Four of these tie a robot's round foot to a concrete floor. Datum: the robot's vertical axis at the foot's underside, x outward through the middle of the plate.

- Foot: its underside bears on a ring of 880 mm inside and 1,000 mm outside diameter. Two M24 bolts come down through it at (465.4, ±65.4) and reach 23 mm below its underside.
- Floor: three M20 bonded anchors at x = 560, y = -110, 0 and 110. Their nuts are tightened from above.
- The plate lies flat on the floor, so nothing can be reached from underneath.
- Load: up to 21 kN of lift from the two bolts when the arm swings.
- Each plate stands at 45° to the sides of a 1.2 m square foundation and must stay on it.
- Dusty workshop, sometimes damp.
- 6,000 a year.

No nut can be held under the foot, so the plate itself has to carry the M24 threads. The bolts reach 23 mm down, and 25 mm of S235 takes them without their touching the concrete.

The same thickness settles the bending. The anchors lie 95 mm outside the bolts: the moment is greatest in their row, and 21 kN x 95 mm on a section 25 mm thick and 234 mm wide without the three anchor holes gives about 82 MPa.

The plate is 220 mm long, from x = 380 to 600. It lies under the whole width of the foot ring and leaves 40 mm outside the anchors' centres. The anchor holes are 22 mm, which allows for drilling error in concrete. The outer corners have 25 mm chamfers. Set on the diagonal, four plates fit a square of 1,025 mm.

The outline is flat, so it is laser cut, then drilled and tapped. Zinc plating keeps off rust.

The model, in build123d:

```python
"""Floor plate."""

import math
from functools import cache
from typing import NamedTuple
from build123d import *

Z = Vector(0, 0, 1)
STOCK = 4  # on the machined faces of castings
METRIC = {3: (0.5, 3.4, 5.5, 6.5, 2.5), 4: (0.7, 4.5, 7, 8, 3), 5: (0.8, 5.5, 8.5, 10, 4), 6: (1, 6.6, 10, 11, 5), 8: (1.25, 9, 13, 15, 6), 10: (1.5, 11, 16, 18, 8),
          12: (1.75, 13.5, 18, 20, 10), 16: (2, 17.5, 24, 26, 14), 20: (2.5, 22, 30, 33, 17), 24: (3, 26, 36, 40, 19)}
FINE = {8: 1, 10: 1, 12: 1.5, 16: 1.5}  # pitches of the oil and hydraulic ports (ISO 9974)


class Holes(NamedTuple):
    """Holes that go into a plane: drilled, tapped, reamed, or sunk with a flat floor."""
    plane: Plane
    spots: list
    d: float
    depth: float
    kind: str = "drilled"
    fine: bool = False

    @property
    def pitch(self):
        return 0 if self.kind != "tapped" else FINE[self.d] if self.fine else METRIC[self.d][0]


class Flat(NamedTuple):
    """A milled face w x h with corners r, cleared up to `over`."""
    plane: Plane
    w: float
    h: float
    over: float = 3 * STOCK
    r: float = 25


def placed(frame, plane):
    return Plane(frame.location * plane.location)


def polar(r, angle):
    return r * math.cos(math.radians(angle)), r * math.sin(math.radians(angle))


def grid(xs, ys):
    return [(x, y) for x in xs for y in ys]


PLATE_T = 25
FOOT_PCD = 940
BOLT_SPREAD = 8
PLATE_X, PLATE_W, ANCHORS = (380, 600), 300, grid([560], (-110, 0, 110))


def cut(*shapes):
    add(list(shapes), mode=Mode.SUBTRACT)


def chamfered(outline):
    """An outline of (diameter, z), with each corner that has a third number chamfered by it."""
    points = []
    for before, here, after in zip(outline[-1:] + outline[:-1], outline, outline[1:] + outline[:1]):
        if len(here) == 2:
            points.append(here)
            continue
        for other in (before, after):
            share = here[2] / math.hypot((other[0] - here[0]) / 2, other[1] - here[1])
            points.append((here[0] + (other[0] - here[0]) * share, here[1] + (other[1] - here[1]) * share))
    return points


def half_section(outline):
    return Face(Wire.make_polygon([(d / 2, 0, z) for d, z in chamfered(outline)]))


def turned(outline, plane=Plane.XY):
    return plane.location * Solid.revolve(half_section(outline), 360, Axis.Z)


def closed(outside, inside=None):
    return outside + (inside[::-1] if inside else [(0, outside[-1][1]), (0, outside[0][1])])


def outline(corners):
    """A face through corners (x, y), or (x, y, radius) where they are rounded."""
    face = Face(Wire.make_polygon([c[:2] for c in corners]))
    for x, y, *radius in corners:
        if radius:
            face = face.fillet_2d(radius[0], [face.vertices().sort_by_distance((x, y, 0))[0]])
    return face if face.normal_at().Z > 0 else -face


def oblong(w, h, r, at=(0, 0)):
    return outline([(at[0] + a * w / 2, at[1] + b * h / 2, r) for a, b in ((-1, -1), (1, -1), (1, 1), (-1, 1))])


def hole(d, depth, kind, pitch):
    point = lambda size, z: [(size, -z), (0, -z - size / 2 * math.tan(math.radians(31)))]  # a 118 degree drill
    if kind == "tapped":
        return [(0, 1), (d, 1), (d, -depth), (d - pitch, -depth), *point(d - pitch, depth + 2 * pitch)]
    return [(0, 1), (d, 1), *([(d, -depth), (0, -depth)] if kind == "sunk" else point(d, depth))]


def removed(feature):
    """The metal that a machined feature takes away."""
    if isinstance(feature, Holes):
        return [turned(hole(feature.d, feature.depth, feature.kind, feature.pitch), placed(feature.plane, Plane((x, y, 0)))) for x, y in feature.spots]
    if isinstance(feature, Flat):
        return [feature.plane.location * Solid.extrude(oblong(feature.w, feature.h, feature.r), Z * feature.over)]
    plane, d, depth, lead, over = feature
    return [turned(closed([(d, -depth), *([(d, -lead), (d + 2 * lead, 0)] if lead else []), (d + 2 * lead, over)]), plane)]


def machine(features):
    for feature in features:
        cut(*removed(feature))


FLOOR_PLATE_CUTS = [Holes(Plane.XY, [polar(FOOT_PCD / 2, side * BOLT_SPREAD) for side in (-1, 1)], 24, PLATE_T + 1, "tapped"), Holes(Plane.XY, ANCHORS, METRIC[20][1], PLATE_T + 1)]
PLATE_CHAMFER = 25
FLOOR_PLATE = outline([(x, side * y, *r) for side in (-1, 1) for x, y, *r in [(PLATE_X[0], PLATE_W / 2, 12), (PLATE_X[1] - PLATE_CHAMFER, PLATE_W / 2), (PLATE_X[1], PLATE_W / 2 - PLATE_CHAMFER)][::-side]])


@cache
def make_floor_plate():
    with BuildPart() as part:
        extrude(FLOOR_PLATE, -PLATE_T)
        machine(FLOOR_PLATE_CUTS)
    return part.part


result = make_floor_plate()
```
